We need the floor of a delivery robot's locker box, 100 a year. Four M8 bolts hold it to the chassis at (±175, ±85), measured from the middle between them, with the front toward -y. Two 20 mm wide stiffening rails lie on it at x ±175, fixed at y ±205. Cross walls stand at y ±242 on outward feet, fixed at (±140, ±254). The outer cover, 427 x 587 mm inside (y -298.5 to 288.5) with a bowed front, is held by M4 screws at (±204.5, ±254) and has to line up with 5 mm hinge rods at (±207.5, -230). From y -95 to 240 the cover is cut away for a doorstep, out to x ±215. A lip plate hangs from M3 pillars at (±150, -215) and (0, -278). A cable passes at (50, 268) in a grommet for a 25 mm hole, and air leaves downward ahead of the front wall. Parcels load it with 140 N; rain reaches its edges.

The walls stand on feet of their own, so the floor can stay a flat plate, laser-cut in one pass with all its holes. It is 3 mm 5052, which stands the wet. Between the rails, 350 mm apart, 140 N spread over the bay makes it sag by about 1 mm.

The plate measures 424 x 584 mm and so stays 1.5 mm clear of the cover all round, which leaves room for error in a large bent cover. Along the doors it widens to 430 mm and forms the doorstep.

The cover's rear screws have 5.5 mm round holes with play. The front pair have slots 6 mm long across the box but only 4.2 mm wide, so they fix the cover fore and aft close to the hinge rods. The rods pass through 5.2 mm holes. Four slots of 110 x 4 mm near the front edge let the air out.

The model, in build123d:

```python
"""Box floor."""

import math
from build123d import *

BEAM_Y = 85
BOX_BOLT_X = 175
TRUNK_AT = (50, 268)
GROMMET_D = 25
BOX_HALF = 215
BOX_FRONT = -300
BOX_REAR = 290
BOX_R = 22
BOX_BOW = 1900
SKIN_T = 1.5
OPENING_Y = 240
SILL_Y = -95
FLOOR_T = 3
RIVET_Y = 254
FOOT_RIVETS = (-140, 140)
CHIN_SPOTS = [(-150, -215), (150, -215), (0, -278)]
HINGE_X = 207.5
HINGE_Y = -230
HINGE_D = 5
SKIN_GAP = 1.5
SKIN_FOOT = (9, 15.5)
VENT_W = 4
OUTLET_L = 110
OUTLETS = [(x, y) for x in (-80, 80) for y in (-274, -284)]
CLEAR = {3: 3.4, 4: 4.5, 5: 5.5, 6: 6.6, 8: 9}
RIVET_HOLE = 4.1


def sin(angle):
    return math.sin(math.radians(angle))


def cos(angle):
    return math.cos(math.radians(angle))


def polar(r, angle, x=0, y=0):
    return x + r * cos(angle), y + r * sin(angle)


def corners(width, length, x=0, y=0):
    return [(x + i * width / 2, y + j * length / 2) for i in (-1, 1) for j in (-1, 1)]


BOX_BOLTS = corners(2 * BOX_BOLT_X, 2 * BEAM_Y)


def cut(d, spots):
    """Sketch feature: round holes."""
    with Locations(*spots):
        Circle(d / 2, mode=Mode.SUBTRACT)


SKIN_FLAT = 4  # straight between the bow and each corner


def box_plan(inset=0):
    """The bow runs over a short straight into each front corner."""
    r, bow, x = BOX_R - inset, BOX_BOW - inset, BOX_HALF - BOX_R
    turn = math.degrees(math.asin((x - SKIN_FLAT) / (BOX_BOW - BOX_R)))
    bow_end = Vector(polar(bow, turn - 90, 0, BOX_FRONT + BOX_BOW))
    corner = bow_end + Vector(polar(SKIN_FLAT / cos(turn), turn))
    centre, rear = corner - Vector(polar(r, turn - 90)), BOX_REAR - BOX_R
    across = lambda p: Vector(-p.X, p.Y)
    with BuildSketch() as sketch:
        with BuildLine():
            ThreePointArc(across(bow_end), (0, BOX_FRONT + inset), bow_end)
            Line((-x, rear + r), (x, rear + r))
            for side in (lambda p: p, across):
                Line(side(bow_end), side(corner))
                ThreePointArc(side(corner), side(centre + Vector(polar(r, -45))), side(centre + Vector(r, 0)))
                Line(side(centre + Vector(r, 0)), side(Vector(x + r, rear)))
                ThreePointArc(*(side(Vector(polar(r, a, x, rear))) for a in (0, 45, 90)))
        make_face()
    return sketch.sketch


def outlets():
    """Sketch feature: where the air leaves, behind the cover's front."""
    with Locations(*OUTLETS):
        SlotOverall(OUTLET_L, VENT_W, mode=Mode.SUBTRACT)


FEET = [(x, e * RIVET_Y) for e in (-1, 1) for x in FOOT_RIVETS]
RAIL_RIVETS = corners(2 * BOX_BOLT_X, 2 * 205)
HINGES = [(HINGE_X, HINGE_Y), (-HINGE_X, HINGE_Y)]
FOOT_SCREWS = corners(2 * (BOX_HALF - SKIN_T - SKIN_FOOT[0]), 2 * RIVET_Y)


def skin_holes(screws):
    """Sketch feature: the front pair are close slots, which set the cover to the hinges within 0.1 fore and aft."""
    cut(CLEAR[5], [(x, y) for x, y in screws if y > 0])
    with Locations(*[(x, y) for x, y in screws if y < 0]):
        SlotOverall(CLEAR[5] + 0.5, 4.2, mode=Mode.SUBTRACT)


with BuildPart() as floor:
    with BuildSketch():
        add(box_plan(SKIN_T + SKIN_GAP))
        with Locations((0, SILL_Y + 1)):
            Rectangle(2 * BOX_HALF, OPENING_Y - SILL_Y - 2, align=(Align.CENTER, Align.MIN))
        for d, spots in ((CLEAR[8], BOX_BOLTS), (RIVET_HOLE, FEET + RAIL_RIVETS), (CLEAR[3], CHIN_SPOTS), (HINGE_D + 0.2, HINGES), (GROMMET_D, [TRUNK_AT])):
            cut(d, spots)
        skin_holes(FOOT_SCREWS)
        outlets()
    extrude(amount=FLOOR_T)

result = floor.part
```
